The upright column of a waiter robot, a 40 x 40 x 2 mm steel tube about 700 mm tall, has to stand on a 4 mm aluminium deck. This part spreads its load. Measured from the column's axis, the deck has four 8.5 mm holes on an 80 mm square and a central cable hole. The rubber grommet in that hole stands 2 mm above the deck and is 32 mm across; the cables rise through it into the tube. A full tray held out in front and a push at the shoulder together bend the column's base with 90 N m. The column must be removable from the deck. The yearly need is 120.

A flat steel plate, laser-cut and welded under the tube, needs no tool and no bending. The holes repeat the deck's 80 mm square at 8.5 mm for M8 screws. At 108 mm square the plate leaves 14 mm from each hole's centre to the edge.

The central bore is 34 mm. It clears the 32 mm grommet by 1 mm all round, yet is smaller than the tube's 36 mm inside, so the tube's walls stand fully on the plate.

Thickness follows from the moment. 90 N m over 80 mm loads each pair of screws with 1,125 N, and these lie 20 mm outside the tube's wall. That bends the plate with 22.5 N m across its 108 mm. At 6 mm thick the stress is 35 MPa. The margin buys stiffness, since any tilt here is magnified at the head.

The part in OpenSCAD (millimetres):

```openscad
// Column foot.

$fn = 96;

CLEAR_8 = 8.5;
FOOT = 108;
FOOT_R = 12;
FOOT_T = 6;
FOOT_HOLES = 80;
FOOT_BORE = 34;

module foot() {
    linear_extrude(FOOT_T)
        difference() {
            offset(r = FOOT_R)
                square(FOOT - 2 * FOOT_R, center = true);
            circle(d = FOOT_BORE);
            for (x = [-1, 1], y = [-1, 1])
                translate([x * FOOT_HOLES / 2, y * FOOT_HOLES / 2])
                    circle(d = CLEAR_8);
        }
}

foot();
```
